Barrel of a single-acting air cylinder. Depths run from its front face along the bore axis.

- Piston: 79.4 mm, with a seal for an 80 mm bore; runs between 15 and 43.
- Front cap: 77 mm flange at 8 to 9.5, a 74 x 1.5 O-ring behind it, 71.9 mm pilot at 11.4 to 14. Held by a 77 x 2.5 circlip of the DIN 472 pattern.
- Rear cover: 80.9 mm rim ending at 52.5, O-ring at 48.2 to 50.9. Held by an 81 x 2.5 circlip.
- Each circlip carries up to 5.2 kN.
- G1/8 port at 49.5, mid-side, feeding 10 bar air between 43 and 46.
- The front chamber breathes through a 3.2 x 3 mm press-in filter.
- Mounting: 72 mm square, M8 through or M10 from either end.
- Switches for size 8 T-slots and size 10 round slots, on all sides.
- Room: 105 x 110 x 65 mm. Damp, -20 to 80 °C. 3,000 a year.

Eight switch slots run the full length, so at 3,000 a year an extrusion die pays. I saw 6063 profile to 58 mm, bore it from both ends, then drill, tap and anodise it.

The 92 mm square leaves 3 mm outside the 14 mm screw counterbores. Behind a T-slot the pressurised wall thins to about 2.95 mm at the rear seat, which gives 14 MPa of hoop stress at 10 bar.

A 72 mm land centres the cap. The rear seat opens to 81 mm so that the piston can enter, with 30° lead-ins for the seals. Behind the rear circlip groove 3 mm of metal remains, sheared at 6.5 MPa.

The port sits over the cover, so I can't drill straight in. A rib 54 mm from the axis gives it 10.8 mm of depth with a flat floor, about 1 mm above the circlip groove. A 3 mm duct slants forward at 28° from that floor into the air space. The vent is stepped to stop the filter.

The part in build123d (millimetres):

```python
"""Body. Front face on z = 0, port rib toward +Y."""

from math import cos, radians, sin, sqrt, tan
from build123d import *

BORE = 80
STROKE = 10
LEAD = 0.5  # lead-in chamfer
BREAK = 0.3  # broken edge
SEAL_ANGLE = 30  # lead-in that a seal passes
M10, M10_PITCH, M10_CORE = 10, 1.5, 8.5
G18, G18_PITCH, G18_CORE = 9.728, 0.907, 8.8
TAP_LEAD = 1.5  # pitches, of the body's bottoming taps (form E)
SQUARE, CORNER_R, LENGTH = 92, 3, 58
RIB_TOP, RIB_W, RIB_LEAN = 54, 15, 10
SHOULDER_R, NOTCH_SPAN = 50, 60
TEE_SPAN, TEE_MOUTH, TEE_W, TEE_LIP, TEE_DEPTH = 33, 5.2, 6.4, 1.6, 4.7  # for size 8 T-slot switches
ROUND_ANGLE, ROUND_MOUTH, ROUND_W, ROUND_NECK, ROUND_DEPTH = 21, 3.1, 3.9, 2.3, 5.2  # for size 10 round-slot switches
DIE_R = 0.25  # corners of the extrusion die
HOLE_PITCH, CBORE_D, CBORE_DEPTH = 72, 14, 9
MOUNT_THREAD = 17  # full thread
MOUNT_TAPPED = MOUNT_THREAD + TAP_LEAD * M10_PITCH
CLIP_T = 2.5
CLIP_SLOT = 2.65
MOUTH_D, FRONT_CLIP_AT = 77.2, 5.5
MOUTH_CONE = BREAK / tan(radians(SEAL_ANGLE))  # leads the cap's O-ring in
FRONT_GROOVE_D = 80
SEAT_D = 81
REAR_GROOVE_D = 84.5
REAR_CLIP_AT = 52.5
END_PLAY = 0.15  # lets each circlip spring home; the return spring then holds cap and cover against them
FLANGE_AT = FRONT_CLIP_AT + CLIP_T
FLANGE_T = 1.5
STEP_L = 1.9
LAND_D = 72
LAND_L = 1.8
STEP_AT = FLANGE_AT + FLANGE_T
PILOT_AT = STEP_AT + STEP_L
LAND_AT = PILOT_AT + END_PLAY
BORE_AT = LAND_AT + LAND_L
CAP_END_AT = 14
PISTON_L = 18
PAD_H = 1
PISTON_AT = CAP_END_AT + STROKE + PAD_H
STOP_H = 2
COVER_AT = PISTON_AT + PISTON_L + PAD_H + STOP_H
SEAT_AT = COVER_AT - END_PLAY
REAR_GROOVE_AT = REAR_CLIP_AT + CLIP_T - CLIP_SLOT
SEAT_CONE = (SEAT_D - BORE) / 2 / tan(radians(SEAL_ANGLE))
PORT_AT, VENT_AT, VENT_D = 49.5, 14.5, 3.2
PORT_THREAD, PORT_DRILL = 8, 10.8  # full thread for an ISO 1179 stud (ISO 16030 asks 7.4); the flat floor clears the circlip's groove
PORT_TAPPED = PORT_THREAD + TAP_LEAD * G18_PITCH
DUCT_D, DUCT_ANGLE, DUCT_OFFSET, DUCT_L = 3, 28, 3.3, 5  # from the port's floor to the chamber, drilled through the port's mouth
VENT_SEAT, VENT_CORE_D, VENT_CORE_L, VENT_DUCT_D = 6, 2.8, 6.6, 2


def section(outline):
    """Half section through the Z axis, from (radius, z) corners."""
    with BuildSketch(Plane.XZ) as half:
        with BuildLine():
            Polyline(*outline, close=True)
        make_face()
    return half.sketch


def round_slot():
    """A round switch slot that opens toward +X, with its mouth at the origin."""
    centre = ROUND_W / 2 - ROUND_DEPTH
    with BuildSketch() as slot:
        with BuildLine():
            Polyline((centre, ROUND_W / 2), (-ROUND_NECK, ROUND_W / 2), (-ROUND_NECK, ROUND_MOUTH / 2), (1, ROUND_MOUTH / 2), (1, 0))
            mirror(about=Plane.XZ)
            ThreePointArc((centre, ROUND_W / 2), (-ROUND_DEPTH, 0), (centre, -ROUND_W / 2))
        make_face()
    return slot.sketch


def profile():
    """The extrusion's outside: square, port rib on round shoulders, and eight switch slots."""
    half = SQUARE / 2
    foot = RIB_W / 2 + (RIB_TOP - half) * tan(radians(RIB_LEAN))
    slot = round_slot()
    with BuildSketch() as shoulders:
        Circle(SHOULDER_R)
        Rectangle(NOTCH_SPAN, RIB_TOP, align=(Align.CENTER, Align.MIN), mode=Mode.INTERSECT)
    with BuildSketch() as outside:
        RectangleRounded(SQUARE, SQUARE, CORNER_R)
        Polygon((-NOTCH_SPAN / 2, half), (0, half - NOTCH_SPAN / 2), (NOTCH_SPAN / 2, half), align=None, mode=Mode.SUBTRACT)
        add(shoulders.sketch)
        Polygon((-foot, half), (foot, half), (RIB_W / 2, RIB_TOP), (-RIB_W / 2, RIB_TOP), align=None)
        with PolarLocations(half, 3, start_angle=180, angular_range=270):
            with Locations((0, -TEE_SPAN / 2), (0, TEE_SPAN / 2)):
                Rectangle(2 * TEE_LIP, TEE_MOUTH, mode=Mode.SUBTRACT)
                with Locations((-(TEE_LIP + TEE_DEPTH) / 2, 0)):
                    Rectangle(TEE_DEPTH - TEE_LIP, TEE_W, mode=Mode.SUBTRACT)
        fillet([v for v in outside.vertices() if min(abs(v.X), abs(v.Y)) < TEE_SPAN and v.Y < TEE_SPAN], DIE_R)
        with PolarLocations(SHOULDER_R, 2, start_angle=90 - ROUND_ANGLE, angular_range=4 * ROUND_ANGLE):
            add(slot, mode=Mode.SUBTRACT)
        fillet([v for v in outside.vertices() if abs(sqrt(v.X**2 + v.Y**2) - SHOULDER_R) < 0.01], DIE_R)
        fillet([v for v in outside.vertices() if abs(v.Y - RIB_TOP) < 0.01 or abs(abs(v.X) - NOTCH_SPAN / 2) < 0.01], DIE_R)
    return outside.sketch


MOUNT_HOLES = [(x * HOLE_PITCH / 2, y * HOLE_PITCH / 2) for x, y in ((-1, -1), (1, -1), (1, 1), (-1, 1))]
DUCT_START = (0, RIB_TOP - PORT_DRILL, DUCT_OFFSET - PORT_AT)
DUCT_WAY = (0, -cos(radians(DUCT_ANGLE)), sin(radians(DUCT_ANGLE)))
VENT_DEPTH = RIB_TOP - BORE / 2 + 1


def circlip_groove(groove_d, bore_d, z, way, lead):
    """From its loaded flank at z inward; the other flank leads the seals on into the bore."""
    flank = z + way * CLIP_SLOT
    end = flank + way * lead / tan(radians(SEAL_ANGLE))
    return section([(0, z), (groove_d / 2, z), (groove_d / 2, flank), (bore_d / 2 + lead, flank), (bore_d / 2, end), (0, end)])


outside = profile()
barrel = section([(0, 0), (MOUTH_D / 2 + BREAK, 0), (MOUTH_D / 2, -MOUTH_CONE), (MOUTH_D / 2, -LAND_AT), (LAND_D / 2 + BREAK, -LAND_AT),
                  (LAND_D / 2, -LAND_AT - BREAK), (LAND_D / 2, -BORE_AT), (BORE / 2, -BORE_AT), (BORE / 2, -SEAT_AT),
                  (SEAT_D / 2, -SEAT_AT - SEAT_CONE), (SEAT_D / 2, SEAT_CONE - LENGTH), (SEAT_D / 2 + LEAD, -LENGTH), (0, -LENGTH)])
front_groove = circlip_groove(FRONT_GROOVE_D, MOUTH_D, -FRONT_CLIP_AT, -1, BREAK)
rear_groove = circlip_groove(REAR_GROOVE_D, SEAT_D, -REAR_GROOVE_AT - CLIP_SLOT, 1, LEAD)
with BuildPart() as port:
    Cylinder(G18_CORE / 2, PORT_DRILL, align=(Align.CENTER, Align.CENTER, Align.MAX))
    Cylinder(G18 / 2, PORT_TAPPED, align=(Align.CENTER, Align.CENTER, Align.MAX))
with BuildPart() as vent:
    revolve(section([(0, 0), (VENT_D / 2, 0), (VENT_D / 2, -VENT_SEAT), (VENT_CORE_D / 2, -VENT_SEAT), (VENT_CORE_D / 2, -VENT_CORE_L),
                     (VENT_DUCT_D / 2, -VENT_CORE_L), (VENT_DUCT_D / 2, -VENT_DEPTH), (0, -VENT_DEPTH)]), Axis.Z)
with BuildPart() as body:
    extrude(outside, amount=LENGTH, dir=(0, 0, -1))
    for room in (barrel, front_groove, rear_groove):
        revolve(room, Axis.Z, mode=Mode.SUBTRACT)
    with Locations(Plane.XY, Plane((0, 0, -LENGTH), z_dir=(0, 0, -1))):
        with Locations(*MOUNT_HOLES):
            CounterBoreHole(M10 / 2, CBORE_D / 2, CBORE_DEPTH, CBORE_DEPTH + MOUNT_TAPPED)
    with Locations(*MOUNT_HOLES):
        Hole(M10_CORE / 2)
    with Locations(Plane((0, RIB_TOP, -PORT_AT), z_dir=(0, 1, 0))):
        add(port.part, mode=Mode.SUBTRACT)
    with Locations(Plane((0, RIB_TOP, -VENT_AT), z_dir=(0, 1, 0))):
        add(vent.part, mode=Mode.SUBTRACT)
    with Locations(Plane(DUCT_START, z_dir=DUCT_WAY)):
        Cylinder(DUCT_D / 2, 2 * DUCT_L, mode=Mode.SUBTRACT)

result = body.part
```
